The lower swashplate of a coaxial helicopter slides up and down a fixed post round the turning mast. That post also holds the servo plate and the gearbox's top seal. Heights are from the gearbox neck's top face.

- Neck: 128 mm across, with six M6 threads on a 112 mm circle, in three pairs 28 degrees apart.
- Mast: a 72 mm shaft turns inside. Its seal is 72 x 90 x 8 mm and sits at the neck.
- Servo plate: 6 mm thick, bore 88.3 mm, lying from 12 to 18 mm. The same six screws hold it.
- Swashplate ball: bore 80 mm, 36 mm long, its middle at 121 mm and moving ±14 mm. It needs a stop a little below that.
- A turning cup begins at 156 mm.
- Side load: allow 500 N.
- Constant small sliding movements, for 24 machines a year.

Every neighbour is round and on one axis, so this is a turned part with six drilled holes. I take 6061-T6 and hard-anodise it, because the ball slides on it all the time and bare aluminium would gall.

From the bottom up, a flange of 130 mm and 12 mm thick sits on the neck, with 6.6 mm holes so that one set of M6 screws clamps servo plate, guide and neck together. An 88 mm shoulder centres the plate and ends at 86 mm. That is 3 mm below the ball's lowest working position, so the step is the stop. Above it, the running surface is 79.85 mm, with 0.15 mm of play before coating. It ends at 150 mm, 6 mm short of the turning cup. At the top of its travel the ball overhangs that end by 3 mm and clears the cup by 3 mm.

The 74 mm bore clears the mast by 1 mm all round and leaves a 2.9 mm wall. With 500 N at the top of the travel, bending stress is only about 2 MPa. A 90 mm recess, 9 mm deep, takes the seal.

The part in build123d (millimetres):

```python
"""Lower guide, drawn upside down: z points down from 246 mm above the neck's top face, so a height in the brief is 246 - z."""

import math
from build123d import *

CLEAR = {3: 3.4, 4: 4.5, 5: 5.5, 6: 6.6, 8: 9, 10: 11}  # ISO 273, medium
THIRDS = (0, 120, 240)
FIT = 0.04
SWASH_PLAY = 0.15
SWASH_Z = 125
SWASH_TRAVEL = 17
BALL_W = 36
GUIDE_D, GUIDE_SHOULDER_D, GUIDE_FLANGE_D, GUIDE_Z, GUIDE_SCREW_R = 80, 88, 130, 96, 56
FIXED_LUG_Z = (13, 27)
SHORT_LINK = 68
SERVO_H = 30
SERVO_PLATE_T = 6
SEALS = {"Mast seal": (72, 90, 8), "Collar seal": (50, 72, 8), "Input seal": (30, 47, 7)}  # DIN 3760
OUTER_D = 72
TUBE_SEAT = 26
TUBE_GRIP = 24
NECK_TOP = -246
DOWN = (Align.CENTER, Align.CENTER, Align.MAX)


def steps(start, *lands):
    """A turned contour, as (diameter, z), from lands given as (diameter, end)."""
    return [point for (d, end), begin in zip(lands, [start, *(land[1] for land in lands)]) for point in ((d, begin), (d, end))]


def contour(outside, inside=None, edge=0.5, sharp=None):
    """All round a turned piece as (radius, z, arc radius up to there), its square outer corners chamfered, but at the level sharp."""
    inside = inside or [(0, outside[0][1]), (0, outside[-1][1])]
    back = [(*p[:2], *(-r for r in q[2:])) for p, q in zip(inside[::-1], [(), *inside[:0:-1]])]
    corners = [(p[0] / 2, p[1], p[2] if len(p) > 2 else 0) for p in (*outside, *back)]
    points = []
    for before, here, after in zip([corners[-1], *corners], corners, [*corners[1:], corners[0]]):
        a, b = Vector(*here[:2]) - Vector(*before[:2]), Vector(*after[:2]) - Vector(*here[:2])
        if here[0] and here[1] != sharp and not here[2] and not after[2] and min(a.length, b.length) > 1.9 * edge > 0 and a.normalized().cross(b.normalized()).Z > 0.999:
            points += [(here[0] + way.X * edge, here[1] + way.Y * edge, 0) for way in (-a.normalized(), b.normalized())]
        else:
            points.append(here)
    return points


def turned(points):
    """The half section that a contour encloses. An arc of positive radius turns left."""
    edges = []
    for a, b in zip([points[-1], *points], points):
        p, q = Vector(a[0], 0, a[1]), Vector(b[0], 0, b[1])
        if b[2]:
            rise = math.copysign(abs(b[2]) - math.sqrt(b[2] ** 2 - (q - p).length ** 2 / 4), b[2])
            edges.append(Edge.make_three_point_arc(p, (p + q) / 2 + Vector(0, 1, 0).cross(q - p).normalized() * rise, q))
        else:
            edges.append(Edge.make_line(p, q))
    return Face(Wire(edges))


def polar(r, angle, z=0):
    return Vector(r * math.cos(math.radians(angle)), r * math.sin(math.radians(angle)), z)


def circle_of(r, z, angles, down=False):
    """Places on a bolt circle, looking up or down."""
    return [Pos(polar(r, a, z)) * Rot(180 * down, 0, 0) for a in angles]


def drilled(places, d, depth):
    with Locations(*places):
        Cylinder(d / 2, depth, align=DOWN, mode=Mode.SUBTRACT)


FIXED_BALL_Z = sum(FIXED_LUG_Z) / 2
SERVO_Z = SWASH_Z + FIXED_BALL_Z + SHORT_LINK
PLATE_Z = (SERVO_Z + SERVO_H / 2, SERVO_Z + SERVO_H / 2 + SERVO_PLATE_T)
GUIDE_SCREWS = [a + side for a in THIRDS for side in (-14, 14)]
GUIDE_STOP = SWASH_Z + BALL_W / 2 + SWASH_TRAVEL
GUIDES = {"upper": contour(steps(GUIDE_Z, (GUIDE_D - SWASH_PLAY, GUIDE_STOP), (GUIDE_SHOULDER_D, PLATE_Z[1]), (GUIDE_FLANGE_D, PLATE_Z[1] + 8)), steps(GUIDE_Z, (TUBE_SEAT + FIT, GUIDE_Z + TUBE_GRIP), (72, PLATE_Z[1] + 8)), sharp=GUIDE_Z + TUBE_GRIP),
          "lower": contour(steps(GUIDE_Z, (GUIDE_D - SWASH_PLAY, GUIDE_STOP), (GUIDE_SHOULDER_D, PLATE_Z[1]), (GUIDE_FLANGE_D, -NECK_TOP)), steps(GUIDE_Z, (OUTER_D + 2, -NECK_TOP - SEALS["Mast seal"][2] - 1), (SEALS["Mast seal"][1], -NECK_TOP)))}

with BuildPart() as guide:
    revolve(turned(GUIDES["lower"]), Axis.Z)
    drilled(circle_of(GUIDE_SCREW_R, -NECK_TOP, GUIDE_SCREWS), CLEAR[6], -NECK_TOP - PLATE_Z[1])

result = guide.part
```
